Each socket nut on our cooler turns in a hard sleeve set in a die-cast aluminium base, four per cooler, 120,000 a year.

Datum is the base surface round the seat. The seat is a reamed 7.5 mm hole through 4.5 mm of casting, and at two corners only 1.1 mm of wall remains outside it. Nothing may project below the casting.

The nut's shank is 5.2 mm in diameter. Its shoulder stands 4.5 mm above datum on a 1 mm washer, 8 mm across. The shank ends 4 mm below datum. Its last 1.5 mm is flared to 6 mm after the nut is dropped in from above.

The nut must float 0.2 mm sideways and rise 4.9 mm when undone, but never come out. It presses down with up to 450 N.

The load goes down, so a shoulder carries it and the press fit only has to keep the sleeve in place. The shoulder is 9 mm in diameter and stands 3.5 mm high under the washer. On its ring of casting, 19 mm², 450 N makes about 23 MPa.

The bore is 5.6 mm at the top, for the 0.2 mm float, and 6.4 mm below, where the flared tail moves. The step between them is 1.65 mm above datum. The flare meets it after 4.9 mm of lift.

A full-length press fit would strain the thin corner walls. The spigot is therefore 7.44 mm and slips in, and only a straight knurl 1.5 mm long, 7.58 mm over its crests, bites under the shoulder. The crests are held to 0/-0.04 mm after plating, so that they bite by 0.025 to 0.08 mm on the diameter in any H7 seat. A knurl of 7.55 mm is not enough: with the same tolerance a crest may come out at 7.51 mm, which is 0.005 mm loose in a seat reamed to the top of H7, 7.515 mm, and the sleeve can slip out with its nut.

It is cold-headed steel, pierced and nickel plated, which suits 120,000 a year. The spigot ends 0.5 mm inside the casting.

The part in OpenSCAD (millimetres):

```openscad
// Collar.

$fn = 96;

collar_hole = 7.5;
pitch = 0.7;
shank_d = 5.2;
shank_l = 8.5;
flare_d = 6;
flare_l = 1.5;
nut_float = 7 * pitch;
collar_d = 9;
collar_h = 3.5;
washer_t = 1;
collar_spigot = collar_hole - 0.06;
collar_depth = 4;
knurl_d = collar_hole + 0.08;  // over the crests, 0/-0.04 after plating: the smallest still bites in the widest H7 seat
knurl_l = 1.5;
// the nut floats sideways to find its stud
collar_bore = shank_d + 0.4;
collar_room = flare_d + 0.4;

// The nut's flare meets the step in the bore after nut_float. The shoulder bears the load.
// The spigot slips in up to a short straight knurl, which is drawn smooth over its crests
module collar_profile() {
    r = collar_d / 2;
    s = collar_spigot / 2;
    step = collar_h + washer_t - shank_l
        + flare_l * (flare_d - collar_bore) / (flare_d - shank_d) + nut_float;
    outside = [
        [s - 0.1, -collar_depth],
        [s, 0.3 - collar_depth],
        [s, -knurl_l - 0.2],
        [knurl_d / 2, -knurl_l],
        [knurl_d / 2, 0],
        [r, 0],
        [r, collar_h - 0.3],
        [r - 0.3, collar_h]
    ];
    polygon([
        [collar_room / 2, -collar_depth],
        each outside,
        [collar_bore / 2, collar_h],
        [collar_bore / 2, step],
        [collar_room / 2, step]
    ]);
}

rotate_extrude() collar_profile();
```
